Inside a coolant cabinet, a make-up tank and an expansion vessel stand at mid-height, and a small pump hangs beneath them. Design what carries them.

- It spans between two side rails, open channels that face each other. Their flanges are 46 mm apart inside; their webs are 896 mm apart.
- Positions are from mid-span, to the right, and from the support's own centre line.
- Tank, 19 kg full: M8 studs pointing down at -215 and -65 mm. Two threaded bosses, 32 mm across, also point down at -175 and -105 and must stay reachable.
- Vessel, 30 kg at most: foot 120 × 190 mm, M8 bolts at 100 mm, 80 mm either side of the line.
- Pump, 1.4 kg: M8 bolts at 0, 40 mm either side.
- The studs are welded and may be a little out of place.
- Yearly need: 300.

The loads add up to about 50 kg over a span of nearly 900 mm, with things fixed both above and below. A channel with its legs down gives a flat top and leaves the underside open for nuts, bosses and the pump.

I fold it from 3 mm mild steel, weld it into the frame and powder coat it. Its ends go between the rails' flanges. A height of 46 mm would take the whole space there and leave no play for the scatter of folding, so some shelves would jam. The legs therefore make it 45 mm high; the welds bridge the 1 mm. At 892 mm long it leaves 2 mm at each web. The 220 mm width keeps the vessel's 190 mm foot on the flat between the bends.

With all 495 N at mid-span, the moment is 110 N·m and the stress in the legs' edges about 32 MPa, far below yield.

The tank's stud holes are 12 mm, to take up welding scatter. Its bosses pass through 48 mm holes with 8 mm all round. The bolts for vessel and pump get 9 mm holes.

CAD program (CadQuery, mm):

```python
"""Shelf."""

import cadquery as cq

WIDTH = 900
SHEET = 2
HEAVY = 3
RAIL = 50
BEARER_H = RAIL - 2 * SHEET - 1  # 1 mm of play between the rails' flanges
BEARER_L = WIDTH - 4 * SHEET
M8_HOLE = 9
STUD_HOLE = 12
BOSS_D = 32
SHELF_W = 220
TANK_X = -140
TANK_STUDS = 150
TANK_BOSS_X = 35
VESSEL_X = 100
VESSEL_FEET = 160
FILL_PUMP_X = 0
FILL_PUMP_FEET = 80


def channel(w, h, t, length, radius=1):
    """The back of its web lies on z = 0, and its legs point to -z; the inside radius counts in thicknesses."""
    x = w / 2
    inner = radius * t
    outer = inner + t
    return (
        cq.Workplane("YZ")
        .moveTo(-x, -h)
        .lineTo(-x, -outer)
        .tangentArcPoint((outer, outer))
        .lineTo(x - outer, 0)
        .tangentArcPoint((outer, -outer))
        .lineTo(x, -h)
        .lineTo(x - t, -h)
        .lineTo(x - t, -outer)
        .tangentArcPoint((-inner, inner))
        .lineTo(-x + outer, -t)
        .tangentArcPoint((-inner, -inner))
        .lineTo(-x + t, -h)
        .close()
        .extrude(length / 2, both=True)
    )


SHELF_BOLTS = [(VESSEL_X, y) for y in (-VESSEL_FEET / 2, VESSEL_FEET / 2)] + [(FILL_PUMP_X, y) for y in (-FILL_PUMP_FEET / 2, FILL_PUMP_FEET / 2)]

shelf = (
    channel(SHELF_W, BEARER_H, HEAVY, BEARER_L)
    .copyWorkplane(cq.Workplane("XY"))
    .pushPoints([(TANK_X - TANK_STUDS / 2, 0), (TANK_X + TANK_STUDS / 2, 0)])
    .hole(STUD_HOLE)
    .pushPoints([(TANK_X - TANK_BOSS_X, 0), (TANK_X + TANK_BOSS_X, 0)])
    .hole(BOSS_D + 16)
    .pushPoints(SHELF_BOLTS)
    .hole(M8_HOLE)
)

result = shelf
```
